Datum: where the hook jaw's shank axis meets the nut's front face; x forward along the grip, y up.

- Grip and housing of a pipe wrench for wet, gritty sites; 20,000 a year, 0.3 kg at most.
- Hook: shank 19.5 x 10 mm, axis rising 23.5° forward; slides 50 mm, rocks 7° down about the datum. Its neck swells to 15 mm thick, 39 mm ahead.
- Nut: 27 mm across, 14 wide, behind the datum, thumb-turned, 2 mm end play; pushes forward with 14 kN while tilted 4.5° down.
- Heel jaw: base 28 x 18 mm (inner 4 mm may overhang), outer end at (51, -24.5), facing 15° above x; lug 16 x 8 x 10 mm, starting 3.5 mm inward; 3 mm pin, 9.5 inward, 5.5 deep, through a 3.8 mm hole in the lug. Load 14 kN onto the base, 5 kN inward.
- Guide spring: 9 mm wide, 10 to 40 mm along the shank, 16 below its axis, 7.5 to one side. Its plate, under the shank, is folded back at the rear into a tongue below, and the two flex as a hairpin; a strap up that side ends in a pad between shank and coil. Coil: 8.8 mm across, 27 along, 10.5 to 18.5 above.
- Hand: 800 N down at x = -140; grip ends within x = -200; hangs on a 5 mm hook.

The mass limit and the enclosed passage settle this piece: aluminium A356-T6, gravity die cast round a sand core. It weighs about 0.25 kg; iron of the same shape would weigh 0.65 kg.

The grip is an I-section with a 3.5 mm web, 10 mm thick at the end and 25 at the nose. At x = -60 it is 23 mm high and sees 800 x 80 x 11.5 / 16,000 = 46 MPa, against a yield of about 185.

The passage is 11 mm wide round the shank, and its roof and floor flare so that the hook can rock. The nut's seat leans 4.5° to meet the tilted nut flat, and bosses widen it to about 25 mm.

The heel's pocket has 0.2 mm of play round the lug, so its inner end takes the drag before the pin does. Nut seat, heel seat and pocket are milled and the back is linished; the other outside faces stay as cast, with at least 2° of draft. A 6.5 mm slot takes the hook it hangs on.

The part in CadQuery (millimetres):

```python
"""Handle."""

import cadquery as cq
from math import atan2, copysign, cos, degrees, radians, tan


def placed(frame, *corners):
    """Corners (x, y, radius) that are given in a slanted frame."""
    return [(*(frame * cq.Location((x, y, 0))).toTuple()[0][:2], r) for x, y, r in corners]


OFFSET, SEAT_LEAN, HEEL_LEAN = 23.5, 4.5, 8.5  # shank to grip; nut seat and heel jaw to shank
SHANK = cq.Location((0, 0, 0), (0, 0, 1), OFFSET)
NUT_SEAT = SHANK * cq.Location((1, 0, 0), (0, 0, 1), -SEAT_LEAN)
HEEL = cq.Location((51, -24.5, 0), (0, 0, 1), OFFSET - HEEL_LEAN)
ROCK = 7
CAST_DRAFT = 2
STOCK = 1
GRIP_END = -179
GRIP_Y = 27
END_HALF = 11
WAIST_X = -125
WAIST_HALF = 10
LUG_FACE, SEAT_TOP, SEAT_R = -16, 15.5, 3
BODY = [(GRIP_END, GRIP_Y - END_HALF, 10.5), (WAIST_X, GRIP_Y - WAIST_HALF, 400), (-48, 16, 25),
        *placed(SHANK, (-32, 0, 14), (LUG_FACE, 0, 2.5), (LUG_FACE, 23, 4.5)),
        *placed(NUT_SEAT, (-STOCK, SEAT_TOP, SEAT_R), (-STOCK, -16, 5)), (26, -10, 16),
        *placed(HEEL, (-18, -0.5, 5.5), (STOCK, -0.5, 2.5), (STOCK, 20.5, 10)), (19.5, 42, 30),
        (WAIST_X, GRIP_Y + WAIST_HALF, 400), (GRIP_END, GRIP_Y + END_HALF, 10.5)]
END_THICK, NOSE_THICK, PAD_THICK, WEB_THICK, ARCH_THICK = 10, 25, 27, 3.5, 15
BACK_FLAT = 41  # the riser is sawn off the back, which is linished to this height
EDGE_R, CORNER_R, MOUND_HIGH, MOUND_R = 1.8, 1.5, 3, 2.5
RECESS_FROM, RECESS_TO, RECESS_DRAFT = -172, -17.5, 10
RECESS = [(RECESS_FROM, -3.8, 3.5), (RECESS_TO, -4.8, 4.5), (RECESS_TO, 4.8, 4.5), (RECESS_FROM, 3.8, 3.5)]
HANG_X, HANG_LONG, HANG_WIDE, HANG_DRAFT = -162.5, 16, 6.5, 5
ARCH_WEB = [(8, -13.5, 0), (21.5, -17.5, 45), (34.5, -27.5, 0), (34.5, -8, 0), (8, -8, 0)]
LUG_BOSS = placed(SHANK, (-23.5, -8, 6), (-8, -8, 6), (-8, 11.5, 6), (-23.5, 11.5, 6))
SEAT_BOSS = placed(NUT_SEAT, (-7, -16, 5), (6.5, -8.5, 8), (6.5, 8.5, 8), (-7, 16, 5))
HEEL_PAD = [(10, 24.5, 0), *placed(HEEL, (-15.5, 21, 4), (-15.5, 0, 4), (0, 0, 4), (0, 21, 12)), (28.5, 24.5, 13)]
MOUNDS = [(LUG_BOSS, 12, 1.5), (SEAT_BOSS, 12.8, 2), (HEEL_PAD, PAD_THICK / 2, 0.8)]  # foot, top, blend
THREAD_D = 19.5
SHANK_END = 18
SHANK_THICK = 10
HEAD_THICK = 15
SWELL_TO = 39
ROOT_R = 0.5
HEEL_LONG, HEEL_HIGH, PIN = 28, 7, (-5.5, 9.5)
PIN_HOLE = 3.3
LUG_FROM, LUG_TO, LUG_THICK, LUG_DEEP, LUG_R, LUG_PLAY = 3.5, 19.5, 8, 10, 3, 0.2
CORE_FROM, CORE_TO, ROOM, MOUTH_R = -48, 55, 0.5, 2.5
LEAF_T, LEAF_R, LEAF_WIDE, LEAF_TO = 0.6, 2.4, 9, 36
FOLD_X = 13
TONGUE_LONG = 17.5
STRAP_X, STRAP_WIDE = 27, 8
COIL_D = 8.8
COIL_FITTED = 8
COIL_SEAT = 1.2
LEAF_Y = THREAD_D / 2 + 0.1
COIL_Y = LEAF_Y + LEAF_T
BEND_R = LEAF_R + LEAF_T / 2
STRAP_Z = LEAF_WIDE / 2 + LEAF_R + LEAF_T
TROUGH_FROM, TROUGH_DEEP, LAND_FROM, LAND_TO = FOLD_X - 5.2, 2.7, FOLD_X + TONGUE_LONG + ROOM, LEAF_TO - 1.2
PAD_ROOM_FROM = 17  # clears the rear flare of the guide spring's pad, even when the spring's fold lies against the end of its trough


def outline(corners, z=0, inset=0):
    """The lines and arcs round corners (x, y, radius) at height z, moved inwards by inset."""
    up = cq.Vector(0, 0, 1)
    points = [cq.Vector(x, y, z) for x, y, _ in corners]
    arcs = []
    for i, (_, _, r) in enumerate(corners):
        come = (points[i] - points[i - 1]).normalized()
        go = (points[(i + 1) % len(points)] - points[i]).normalized()
        first, last = up.cross(come), up.cross(go)
        inwards = (first + last) * (1 / (1 + come.dot(go)))
        if r:
            bend = copysign(r, come.cross(go).z)
            centre = points[i] + inwards * bend
            arcs.append([centre + way * (inset - bend) for way in (first, inwards.normalized(), last)])
        else:
            arcs.append([points[i] + inwards * inset] * 3)
    edges = []
    for i, (start, middle, end) in enumerate(arcs):
        before = arcs[i - 1][2]
        if (start - before).Length > 1e-6:
            edges.append(cq.Edge.makeLine(before, start))
        if corners[i][2]:
            edges.append(cq.Edge.makeThreePointArc(start, middle, end))
    return edges


def drafted(corners, base, top, angle):
    """The outline raised from z = base to top, its walls leaning in by angle."""
    low = outline(corners, base)
    high = outline(corners, top, (top - base) * tan(radians(angle)))
    faces = [cq.Face.makeFromWires(cq.Wire.assembleEdges(edges)) for edges in (low, high)]
    for a, b in zip(low, high):
        if a.geomType() == "LINE":
            wall = [a.startPoint(), a.endPoint(), b.endPoint(), b.startPoint()]
            faces.append(cq.Face.makeFromWires(cq.Wire.makePolygon(wall, close=True)))
        else:
            centre, turn = a.arcCenter(), degrees(a.Length() / a.radius())
            way = a.positionAt(0.5) - centre
            place = cq.Location(centre, (0, 0, 1), degrees(atan2(way.y, way.x)) - turn / 2)
            cone = cq.Solid.makeCone(a.radius(), b.radius(), top - base, angleDegrees=turn).moved(place)
            faces += [f for f in cone.Faces() if f.geomType() == "CONE"]
    return cq.Solid.makeSolid(cq.Shell.makeShell(faces))


def top_face(body):
    """The largest flat face that looks up."""
    return body.faces("%PLANE").filter(lambda f: f.normalAt().z > 0.9).sort(lambda f: f.Area())[-1]


def rim(body):
    """The upper edges of the walls that rise from the parting plane."""
    walls = body.faces().filter(lambda f: f.BoundingBox().zmin < 0.1)
    return walls.edges().filter(lambda e: e.BoundingBox().zmin > 1)


def lug(wider=0, deeper=0, taper=0):
    """The heel jaw's lug, or its pocket."""
    section = (
        cq.Sketch()
        .rect(LUG_THICK + 2 * wider, LUG_TO - LUG_FROM + 2 * wider)
        .vertices()
        .fillet(LUG_R + wider)
    )
    block = (
        cq.Workplane("ZY", origin=(0, (LUG_FROM + LUG_TO) / 2, 0))
        .placeSketch(section)
        .extrude(LUG_DEEP + deeper, taper=taper)
    )
    return block.val()


def handle_casting():
    """The outside of the handle as cast."""
    rise = (NOSE_THICK - END_THICK) / 2 / (HEEL.toTuple()[0][0] - GRIP_END)
    # the side, with the bosses for the nut and the pad round the heel pin
    casting = (
        cq.Workplane("XZ", origin=(0, 60, 0))
        .polyline([(-200, -20), (200, -20),
                   *((x, END_THICK / 2 + (x - GRIP_END) * rise) for x in (200, -200))])
        .close()
        .extrude(120)
    )
    for foot, top, blend in MOUNDS:
        mound = cq.Workplane(obj=drafted(foot, top - MOUND_HIGH, top, 45))
        casting = casting.union(top_face(mound).edges().fillet(MOUND_R))
        foot_wire = max(top_face(casting).val().innerWires(), key=lambda w: w.Center().x)
        casting = casting.newObject(foot_wire.Edges()).fillet(blend)
    casting = casting.intersect(drafted(BODY, 0, PAD_THICK / 2 + 1, CAST_DRAFT))
    casting = rim(casting).fillet(EDGE_R)

    # I-section of the grip, and the hang slot
    recess = drafted(RECESS, WEB_THICK / 2, NOSE_THICK / 2, -RECESS_DRAFT)
    casting = casting.cut(recess.moved(cq.Location((0, GRIP_Y, 0))))
    mouth = [e for w in top_face(casting).val().innerWires() for e in w.Edges()]
    casting = casting.newObject(mouth).fillet(1)
    casting = casting.faces("|Z").sort(lambda f: f.Center().z)[1].edges().fillet(CORNER_R)
    x, y = HANG_LONG / 2, HANG_WIDE / 2
    hang = drafted([(-x, -y, y), (x, -y, y), (x, y, y), (-x, y, y)], 0, END_THICK / 2, -HANG_DRAFT)
    casting = casting.cut(hang.moved(cq.Location((HANG_X, GRIP_Y, 0))))

    # web under the nose
    web = rim(cq.Workplane(obj=drafted(ARCH_WEB, 0, ARCH_THICK / 2, CAST_DRAFT))).fillet(CORNER_R)
    web_edges = cq.Compound.makeCompound(web.edges().vals())

    def in_corner(edge):
        """Whether the edge lies where the web runs into the walls."""
        middle = cq.Vertex.makeVertex(*edge.positionAt(0.5).toTuple())
        return edge.Center().z > 0.1 and web.val().distance(middle) < 0.002 < web_edges.distance(middle)

    casting = casting.union(web).edges().filter(in_corner).fillet(CORNER_R)
    return casting.mirror("XY", union=True)


def handle_core():
    """The passage, flared so that the hook can rock and its neck can enter, and the room of the springs"""
    slope, shank, head = tan(radians(ROCK)), SHANK_THICK / 2 + ROOM, HEAD_THICK / 2 + ROOM
    roof, sill, floor = THREAD_D / 2 + ROOM, -THREAD_D / 2 - 0.3, -COIL_Y / cos(radians(ROCK)) - 0.05
    # x, roof, floor, the two cheeks and the corners; the hook pivots on the sill and stops against the roof behind the guide spring's pad
    sections = [(CORE_FROM, roof - CORE_FROM * slope, sill, shank, shank, CORNER_R), (0, roof, sill, shank, shank, CORNER_R),
                (SHANK_END, LEAF_Y, floor, shank, shank, CORNER_R),
                *((x, COIL_Y + ROOM, floor, STRAP_Z + ROOM, near, MOUTH_R)
                  for x, near in ((STRAP_X - STRAP_WIDE / 2 - 1.5, shank + ROOM), (SWELL_TO, head), (CORE_TO, head)))]
    tip, seat, land = -COIL_Y - 2 * BEND_R, COIL_Y + COIL_FITTED, floor - LAND_TO * slope
    wires = []
    for x, top, bottom, far, near, r in sections:
        high, wide = top - bottom + max(x, 0) * slope, near + far
        wire = cq.Workplane("YZ", origin=(x, top - high / 2, near - wide / 2)).rect(high, wide).val()
        wires.append(wire.fillet2D(r, wire.Vertices()))
    passage = cq.Workplane(obj=cq.Solid.makeLoft(wires, True))
    # the trough in which the hairpin flexes, with the shoulder for its tongue; the land that stops the plate; the channel for the coil
    profile = outline([(TROUGH_FROM, 0, 0), (TROUGH_FROM, tip - TROUGH_DEEP, 3.5), (SHANK_END, tip - TROUGH_DEEP, 20),
                       (LAND_FROM, tip + 0.1, 0), (LAND_FROM, land + 1, 0), (LAND_TO - 1, land + 1, 0),
                       (LAND_TO + 2.7, land - 2.7, 1), (CORE_TO, land - 2.7, 0), (CORE_TO, seat - COIL_SEAT, 0), (STRAP_X, seat - COIL_SEAT, 0),
                       (PAD_ROOM_FROM, COIL_Y + 2.4, 1), (PAD_ROOM_FROM, 0, 0)])
    trough = (
        cq.Workplane(obj=cq.Wire.assembleEdges(profile))
        .toPending()
        .extrude(LEAF_WIDE / 2 + ROOM, both=True)
    )
    coil = (
        cq.Workplane("XZ")
        .center(STRAP_X + ROOM, 0)
        .slot2D(COIL_D + 4 * ROOM, COIL_D + 2 * ROOM)
        .extrude(-seat)
    )
    return passage.union(trough).union(coil).val().moved(SHANK)


handle = handle_casting().cut(handle_core())

# linished back, milled seats of nut and heel jaw, and the pin hole
back = cq.Workplane().center(0, BACK_FLAT + 1).box(60, 2, 2 * PAD_THICK)
nut_seat = (
    cq.Workplane(cq.Plane(NUT_SEAT))
    .center(-10 / 2, SEAT_TOP - 40 / 2)
    .box(10, 40, 2 * PAD_THICK)
    .edges("|Z")
    .fillet(SEAT_R)
)
heel_seat = (
    cq.Workplane(cq.Plane(HEEL))
    .center(HEEL_HIGH / 2, HEEL_LONG / 2)
    .box(HEEL_HIGH, HEEL_LONG + 6, 2 * PAD_THICK)
)
pin_hole = cq.Workplane(cq.Plane(HEEL)).center(*PIN).cylinder(2 * PAD_THICK, PIN_HOLE / 2)
handle = handle.cut(back).cut(nut_seat).cut(heel_seat).cut(pin_hole)

# the lug's pocket, chamfered; its inner end takes the drag of the pipe
handle = handle.cut(lug(LUG_PLAY, ROOM).moved(HEEL))
handle = handle.cut(lug(LUG_PLAY + ROOT_R, 1 - LUG_DEEP, 45).moved(HEEL))

result = handle
```
